Behind the suction inlet of a pool robot, a soft lip should hold dirt back so that the inlet can take it. The lip hangs from the robot's floor and crosses tiles, grout and small steps all day.

Heights are from the pool floor:

- The underside of the robot's floor is at 14 mm. It has a channel 260.6 mm long and 1.62 mm wide, which ends at 18.5 mm.
- Four windows, each 14.4 mm long and 1.5 mm wide, lead on from the channel to the inside at 20.5 mm. They are centred 38 and 114 mm either side of the middle.
- The filter basket's underside is at 26 mm.
- The lower edge should clear a flat floor by about 2 mm and give way to anything higher.
- It must go in by hand from below and stay in without further parts, in chlorinated water up to 32 °C.

Make 20,000 a year.

The part is flat, so a steel-rule die cuts it from 1.5 mm EPDM sheet. EPDM stands chlorinated water and stays flexible.

The strip is 260 mm long and fills the channel, which holds it upright along its whole length. It hangs 12 mm below the robot's floor, down to 2 mm above the tiles, so it can bend over a step.

Four tabs, 14 mm wide, hold it. Each has a barb that sticks out 1.4 mm on both sides, 16.8 mm across in all, against a window of 14.4 mm. The tip narrows to 11 mm and runs on as a tail of that width, 20 mm long. Without the tail, the tab couldn't be pulled in: the barbs meet the ends of the window when 1.8 mm of the tip is in, and the window is 2 mm deep, so nothing would stand out on the inside to take hold of. Pushing from below only thickens the rubber in its slot. The tail has 1.7 mm to spare at each end of the window. Wetted with soapy water, it is fed through from below, and 19.8 mm of it stands out on the inside when the barbs meet the window. By it the tab is pulled up until the barbs spring out on the inside at 20.5 mm. The tail is then cut off at the tip, before the basket goes in. The trimmed tabs end at 24.5 mm, which leaves 1.5 mm to the basket.

The part in CadQuery (millimetres):

```python
"""Scraper, drawn lying flat: x runs along the strip, y is the height above the pool floor and z the thickness."""

import cadquery as cq

SCRAPER_X = 130
SCRAPER_Z = (2, 18.5)
SCRAPER_T = 1.5
SCRAPER_TABS, SCRAPER_TAB, CHANNEL_Z = (-114, -38, 38, 114), 14, 20.5
SCRAPER_TAIL = 20  # pulls a tab in, and is then cut off at the tab's tip


def scraper_outline():
    """A strip with barbed tabs, which are pulled up by their tails through the channel in the floor."""
    (edge, back), half = SCRAPER_Z, SCRAPER_TAB / 2
    tab = [(half, back), (half, CHANNEL_Z), (half + 1.4, CHANNEL_Z), (half + 1.4, CHANNEL_Z + 1), (half - 1.5, CHANNEL_Z + 4), (half - 1.5, CHANNEL_Z + 4 + SCRAPER_TAIL)]
    tab += [(-u, z) for u, z in tab[::-1]]
    return [(-SCRAPER_X, edge), (SCRAPER_X, edge), (SCRAPER_X, back), *[(x + u, z) for x in SCRAPER_TABS[::-1] for u, z in tab], (-SCRAPER_X, back)]


result = cq.Workplane("XY").polyline(scraper_outline()).close().extrude(SCRAPER_T)
```
